A 32 kg motor with its brake must hang from the side of a rail cart's gear housing, in line with the input shaft, and this bracket joins them; 120 are needed a year. The housing offers a flat face, the datum, with a 66 mm pilot bore 5 deep and four M8 threads on a 42 mm radius; its shaft ends 46 mm out, and the motor has an IEC B5 flange of 200 mm with a 130 mm spigot, four 12 mm holes on 165 mm and a shaft 50 mm long. A coupling of 55 mm diameter needs 18 mm between the shaft ends, and its housing-side half is already fitted when the bracket goes on; a battery tray stands 120 mm from the shaft's axis.

Shaft end, coupling gap and motor shaft add up to 46 + 18 + 50 = 114 mm, which sets the length. The shape is a bell: a small foot on the housing, a round wall and a 200 mm flange for the motor, which stays clear of the batteries.

Grey iron, sand cast, gives this in one stiff piece. The wall is about 7.6 mm and opens by 5 mm in radius toward the motor, so the core and the hex key both have room. A 58 mm hole in the foot passes over the 55 mm coupling. The four M8 screws go in from inside, through the open mouth, before the motor is fitted.

Both ends are turned, because the 66 mm pilot and the 130 mm recess keep the shafts in line. The flange is 14 mm thick and tapped M10, so the motor's screws enter from its own side and need no nuts.

The part in CadQuery (millimetres):

```python
"""Motor bell."""

import cadquery as cq

BELL_L, BELL_FLOOR, BELL_R, BELL_WALL, BELL_HOLE, BELL_BOLT_R, PILOT_D, PILOT_H = 114, 14, 61, 7, 58, 42, 66, 5  # it passes over the coupling
BELL_FLANGE_T, BELL_SPOT_D, BELL_TAPER = 14, 15, 5
B5_D = 200
B5_PCD = 165
B5_SPIGOT = 130
B5_RECESS = 4.5
CLEAR = {3: 3.4, 4: 4.5, 5: 5.5, 6: 6.6, 8: 9, 10: 11, 12: 13.5, 16: 17.5}


def rim(radius, z):
    """Picks the round edge of this radius at height z."""
    return lambda e: e.geomType() == "CIRCLE" and abs(e.radius() - radius) < 0.01 and abs(e.Center().z - z) < 0.01


BELL_NECK, BELL_SEAT = BELL_L - BELL_FLANGE_T, BELL_FLOOR - 2
BELL_PILOT_R = PILOT_D / 2 - 0.03
BELL_FOOT = [(BELL_HOLE / 2, 1 - PILOT_H), (BELL_PILOT_R - 1, 1 - PILOT_H), (BELL_PILOT_R, 2 - PILOT_H), (BELL_PILOT_R, 0), (BELL_R, 0)]
BELL_MOUTH = [(B5_SPIGOT / 2 + 1, BELL_L), (B5_SPIGOT / 2, BELL_L - 1), (B5_SPIGOT / 2, BELL_L - B5_RECESS), (BELL_R + BELL_TAPER - BELL_WALL, BELL_L - B5_RECESS)]
BELL_OUTSIDE = [(BELL_R + BELL_TAPER, BELL_NECK), (B5_D / 2 - 0.5, BELL_NECK), (B5_D / 2, BELL_L)]
BELL_INSIDE = [(BELL_R - BELL_WALL, BELL_FLOOR), (BELL_HOLE / 2, BELL_FLOOR)]

bell = (
    cq.Workplane("XZ")
    .polyline(BELL_FOOT + BELL_OUTSIDE + BELL_MOUTH + BELL_INSIDE)
    .close()
    .revolve(360, (0, 0, 0), (0, 1, 0))
)
bell = bell.edges().filter(rim(BELL_R + BELL_TAPER, BELL_NECK)).fillet(6)
bell = bell.edges().filter(rim(B5_D / 2 - 0.5, BELL_NECK)).fillet(2)
bell = bell.edges().filter(rim(BELL_R - BELL_WALL, BELL_FLOOR)).fillet(4)

result = (
    bell
    .copyWorkplane(cq.Workplane("XY", origin=(0, 0, BELL_SEAT + 3)))
    .polarArray(BELL_BOLT_R, 45, 360, 4)
    .cboreHole(CLEAR[8], BELL_SPOT_D, 3)
    .copyWorkplane(cq.Workplane("XY", origin=(0, 0, BELL_L)))
    .polarArray(B5_PCD / 2, 45, 360, 4)
    .hole(10, BELL_FLANGE_T + 1)  # M10
)
```
